Inside a robot's forearm, a belt pulley must drive the input of a reducer some way ahead of it. A second shaft runs through the middle of this one at another speed.

Distances run forward from the rear face of the ball bearing.

- Ball bearing: 20 × 32 × 7 mm, from 0 to 7 mm, put on from the rear and pressed against a stop.
- Pulley: slit clamp hub of 20 mm bore, from 15.5 mm behind the datum up to it.
- Reducer input: slit clamp hub of 21 mm bore, beginning at 266 mm. The 21 mm bore goes on beyond the 7 mm clamp.
- Inner shaft: 15.875 mm diameter, passing right through without touching.
- Torque up to 1.8 N m, reversing, at up to 4,600 rpm. Twist must be negligible.
- Dry, closed housing. 800 a year.

A shaft that has to be hollow along its whole length is best started from tube. I use drawn C45 tube, 22.225 mm outside and 17 mm inside, and turn only its two ends. The bore leaves 0.56 mm all round the inner shaft.

The rear end is 20 mm in diameter for 22 mm, which takes the bearing and the pulley in one line. Where the tube keeps its full size, a shoulder of 1.1 mm stops the bearing. The front end is 20.98 mm for 16 mm. It slides into the 21 mm hub and goes on past the clamp, which keeps it straight.

The torque hardly loads it. At the thinnest section, 20 by 17 mm, the stress is 1,800 / 751 = 2.4 MPa. Over the 259 mm between the seats it twists by about 0.02°, before the reducer divides that further. Both hubs are clamped, so the shaft needs no keyway in its thin wall. Oil protects the bare steel.

The part in CadQuery (millimetres):

```python
"""Outer shaft; z runs forward, and the rear face of the ball bearing, the brief's datum, lies at z = -16."""

import cadquery as cq

PLAY = 0.04
OUTER_BEARING_X = -16
INPUT_4_X = 250
PULLEY_4_BORE = 20
INPUT_4_BORE = 21
REAR, SHOULDER, FRONT = -31, OUTER_BEARING_X + 7, INPUT_4_X + 16
OUTSIDE_D, INSIDE_D = 22.225, 17
EDGE = 0.3

pulley_seat = (
    cq.Workplane("XY", origin=(0, 0, REAR))
    .circle(PULLEY_4_BORE / 2)
    .extrude(SHOULDER - REAR)
    .edges("<Z")
    .chamfer(EDGE)
)
tube = (
    cq.Workplane("XY", origin=(0, 0, SHOULDER))
    .circle(OUTSIDE_D / 2)
    .extrude(INPUT_4_X - SHOULDER)
    .edges("<Z or >Z")
    .chamfer(EDGE)
)
input_seat = (
    cq.Workplane("XY", origin=(0, 0, INPUT_4_X))
    .circle((INPUT_4_BORE - PLAY / 2) / 2)
    .extrude(FRONT - INPUT_4_X)
    .edges(">Z")
    .chamfer(EDGE)
)
bore = cq.Workplane("XY", origin=(0, 0, REAR)).circle(INSIDE_D / 2).extrude(FRONT - REAR)

result = tube.union(pulley_seat).union(input_seat).cut(bore)
```
